Mecanum wheels carry barrel-shaped rollers, each with a polyurethane tread moulded round a rigid core. This task is the core, at 4,800 a year.

Measured from the roller's middle:
- The tread is 80 long. Outside it is an arc, 32 in diameter in the middle and 20.2 at the ends. Its thickness should stay useful out to 38 from the middle, where the next roller takes over.
- In each end sit a needle bearing, 12 outside and 10 long, and outboard of it a lip seal, 12 by 3. Both are pressed in.
- The roller runs between two bronze thrust washers, 8.1 to 15 in diameter, whose faces are 82.3 apart; it needs 0.3 of end float.

Loads: 0.92 kN across the roller, 1.5 kN in a hard stop, anywhere along the tread. At peak torque 820 N act along it and try to strip the tread off.

The tread's arc decides the outside. At 38 mm from the middle the roller is only 21.4 mm across. A straight 20 mm core would leave 0.7 mm of polyurethane there, and a straight 15 mm tube 8.5 mm in the middle, which is soft. So the core is 20 mm across over its middle 20 mm and tapers to 15 at the ends. The tread is then 6 mm thick at the crown and 3.2 at the handover.

Four grooves, 3 mm wide and 1 to 1.4 mm deep, lie in the tapers. The tread flows into them and is held against the 820 N by shape as well as by its bond.

One bore of 11.98 runs right through and takes bearings and seals from both ends. The wall is 1.5 mm at its thinnest. The core is 82 mm long, and its 15 mm end faces match the thrust washers. At thousands a year, free-cutting steel keeps the turning time short.

The model, in build123d:

```python
"""Roller core. A steel sleeve with a needle bearing and a seal in each end; its end faces run on the thrust washers."""

import math
from build123d import *

CORE_L, CORE_END_D, CORE_END_L, CORE_MID_D, CORE_MID_L = 82, 15, 8, 20, 20
CORE_GROOVE_W, CORE_GROOVES = 3, ((15, 21), (16.5, 13))  # diameter and place of the grooves that key the tread
CORE_BORE = 11.98
LEAD_IN = 0.5


def section(points, lead=LEAD_IN, sharp=()):
    """The half section (r, z) of a round piece, with a lead-in chamfer on each square outside corner."""
    turn = math.copysign(1, sum(a[0] * b[1] - b[0] * a[1] for a, b in zip(points, points[1:] + points[:1])))
    outline = []
    for k, p in enumerate(points):
        before, here, after = Vector(points[k - 1]), Vector(p), Vector(points[(k + 1) % len(points)])
        a, b = (here - before).normalized(), (after - here).normalized()
        if lead and p[0] and p not in sharp and a.cross(b).Z * turn > 0.99 and min((here - before).length, (after - here).length) > 2 * lead + 0.3:
            outline += [here - a * lead, here + b * lead]
        else:
            outline.append(here)
    with BuildSketch(Plane.XZ) as half:
        with BuildLine():
            Polyline(*outline, close=True)
        make_face()
    return half.sketch


def core_outline():
    taper = CORE_L / 2 - CORE_END_L
    flank = lambda z: ((CORE_END_D + (CORE_MID_D - CORE_END_D) * max(taper - z, 0) / (taper - CORE_MID_L / 2)) / 2, z)
    outer, inner = ([flank(z + CORE_GROOVE_W), (d / 2, z + CORE_GROOVE_W), (d / 2, z), flank(z)] for d, z in CORE_GROOVES)
    side = [flank(CORE_L / 2), flank(taper), *outer, *inner, flank(CORE_MID_L / 2)]
    return side + [(r, -z) for r, z in side[::-1]]


outside = core_outline()
with BuildPart() as core:
    revolve(section([*outside, (CORE_BORE / 2, -CORE_L / 2), (CORE_BORE / 2, CORE_L / 2)], 0.2, sharp=outside[1:-1]), Axis.Z)

result = core.part
```
